- Runs along the side wall of a small parcel hold, so that parcels leaning on the 2 mm plastic wall don't bulge it.
- The hold's end faces are 984 mm apart.
- At each end an M6 screw comes through the end face, 10 mm in from the side wall's surface.
- Bought end plugs carry the thread; their heads are 4 mm thick.
- It may take up to 25 mm of the hold's width.
- Load: 60 kg of parcels in a 0.25 g bend, 150 N, at worst all at mid-length of one rail.
- Parcels slide along it.
- Sheltered in a closed hold with a sealed door, but the vehicle works outdoors. Two in each vehicle, 100 a year.

This is a beam held at its ends. The worst moment is 150 N × 0.984 m / 4 = 37 N m. A 20 mm square tube with 1.5 mm walls has a section modulus of 595 mm³, so it sees 62 MPa, well within 6063-T6. It then bows about 7 mm, which parcels don't mind.

The 20 mm size also puts the tube's axis 10 mm from the wall, on the screws, while its back lies flat on the plastic for bonding. It takes 20 mm of the hold's width.

I saw it to 976 mm. With a 4 mm plug head at each end it fills the 984 mm exactly. The screws pull on the plugs, so the tube needs no holes, and parcels meet only smooth faces with corners rounded to R2.5.

The part in OpenSCAD (millimetres):

```openscad
// Cargo rail, drawn along X about its middle. Runs between the hold's end faces, and takes the parcels that lean on the side wall.

$fn = 96;

DOOR_TUBE = 20;
SHEET = 2;
THIN_WALL = 1.5;
DECK_Y = 585;
HOOP_TUBE = 25;
AXLE_Y = 430;
DOOR_RAIL_R = 2.5;
BULKHEAD_Y = AXLE_Y - HOOP_TUBE / 2;
LINER_REAR_Y = -DECK_Y + HOOP_TUBE / 2;
LINER_FRONT_Y = BULKHEAD_Y - SHEET;
RAIL_CAP = 4;
CARGO_RAIL_L = LINER_FRONT_Y - LINER_REAR_Y - 2 * (SHEET + RAIL_CAP);
length = CARGO_RAIL_L;
size = DOOR_TUBE;
radius = DOOR_RAIL_R;
wall = THIN_WALL;

module rounded_square(size, r) {
    offset(r = r)
        square(size - 2 * r, center = true);
}

rotate([90, 0, 90])
    linear_extrude(height = length, center = true)
        difference() {
            rounded_square(size, radius);
            rounded_square(size - 2 * wall, radius - wall);
        }
```
